- Caps the upper end of a vertical ram and gathers all that pulls, balances or stops it.
- Datum: the centre of the ram's end; x right, y back.
- Ram: 80 × 70 hollow section with M5 threads at (±32, ±27).
- Balance cylinder: hangs inside the ram by an M16 × 1 neck on the centre and lifts with up to 100 N.
- Drive blade: upright at x = 66, with two holes for M5 one above the other, 11 apart, at y = -31. It runs back to y = 34 and must be free to flex. Load 180 N, up or down.
- Rubber buffers, 20 across, strike at (-62, 30) from above and below with up to 500 N.
- On top: an air tee with an M5 stud, and a clip post with an M4 stud at (-66, -17). A 5 mm cable goes down into the ram.
- Four posts, 18.5 across, stand at (±56, ±57) along the whole stroke.
- 300 a year.

The plate reaches well past the ram on two sides. To the left it extends to x = -74, which puts the whole 20 face of each buffer on metal. To the right a narrow ear ends at x = 66 and takes the blade. Behind the ear the edge steps back to x = 44, so 22 stays free for the blade to flex.

At ±42 deep, the plate passes the posts with nearly 6 to spare.

The blade's two M5 threads set the thickness. Tapped into the ear's end 11 apart, they need 16, and 20 leaves 2 beyond each. The cylinder's M16 × 1 neck then has 20 of thread. Bending is slight: 500 N acting 22 outside the ram's wall gives about 2 MPa.

It is milled from 6061, light because it rides on the ram. Most holes are made in that set-up, with a 10 hole for the cable, and the ear's end is tapped in a jig.

CAD program (CadQuery, mm):

```python
"""Ram top plate. The ram's end, which is the datum, lies at z = 1080."""

import cadquery as cq

WALL_OUT = 28
PULLEY_OD = 38.6
BELT_T = 1.5
CLAMP_HALF = 13
PLATE_Z = 42
CLAMP_T = 12
BELT_BACK = PULLEY_OD / 2 + BELT_T
BLADE_T = 2
BLADE_SPAN, BLADE_FOOT, BLADE_SKEW = 58, 5.5, 4  # the skew sets the end that the drive pulls 4 below the plate's mid-height
BLADE_ROOT = BELT_BACK + CLAMP_T / 2
RAM_V = -68
RAM_W = 80
RAM_D = 70
RAM_L = 1070
RAM_PORT = 8
FLANGE_H = 10
RAM_PLATE_T = 20
BOX_SKIN = 2
Z_SPACER = 53
CLIP_REACH = 13
LOOP_LEGS = (-8, -52, -98)
PITCH = {4: 0.7, 5: 0.8}
CLEARANCE = {5: 5.5}


def tapped(part, plane, places, thread, depth):
    """Cuts blind tapped holes, each with its deeper pilot hole."""
    pitch = PITCH[thread]
    return (
        part.copyWorkplane(plane)
        .pushPoints(places)
        .hole(thread, depth)
        .pushPoints(places)
        .hole(thread - pitch, depth + 3 * pitch)
    )


BOX_U = RAM_W / 2 + WALL_OUT
Z_BELT_U = BOX_U + BOX_SKIN + Z_SPACER - PLATE_Z
RAM_TOP = FLANGE_H + RAM_L
RAM_EAR = Z_BELT_U - CLAMP_HALF - BLADE_T
RAM_MID = RAM_TOP + RAM_PLATE_T / 2
# The holes that take the blade's far end, on the face that it lies against.
Z_ANCHORS = [(BLADE_ROOT - BLADE_SPAN, RAM_MID + z) for z in (-BLADE_FOOT, BLADE_FOOT)]
RAM_PLATE = [(-74, -42, 6), (RAM_EAR, -42, 2), (RAM_EAR, -20, 2), (44, -20, 7), (44, 42, 4), (-74, 42, 6)]
RAM_PLATE_TOP = RAM_TOP + RAM_PLATE_T
TEE_AT = (0, 30)
RAM_CLIP_SEAT = (-66, LOOP_LEGS[2] - RAM_V + CLIP_REACH)

plate = (
    cq.Workplane("XY", origin=(0, 0, RAM_TOP))
    .polyline([(x, y) for x, y, radius in RAM_PLATE])
    .close()
    .extrude(RAM_PLATE_T)
)
for x, y, radius in RAM_PLATE:
    plate = plate.edges("|Z").edges(cq.selectors.NearestToPointSelector((x, y, RAM_MID))).fillet(radius)

top = cq.Workplane("XY", origin=(0, 0, RAM_PLATE_TOP))
ear = cq.Workplane("YZ", origin=(RAM_EAR, 0, 0))

plate = (
    plate.copyWorkplane(top)
    .rarray(RAM_W - 2 * RAM_PORT, RAM_D - 2 * RAM_PORT, 2, 2)
    .hole(CLEARANCE[5])
    .pushPoints([(0, 0)])
    .hole(16)
    .pushPoints([(-23, 0)])
    .hole(10)
)
plate = tapped(plate, top, [TEE_AT], 5, 10)
plate = tapped(plate, top, [RAM_CLIP_SEAT], 4, 10)
plate = tapped(plate, ear, Z_ANCHORS, 5, 10)

result = plate
```
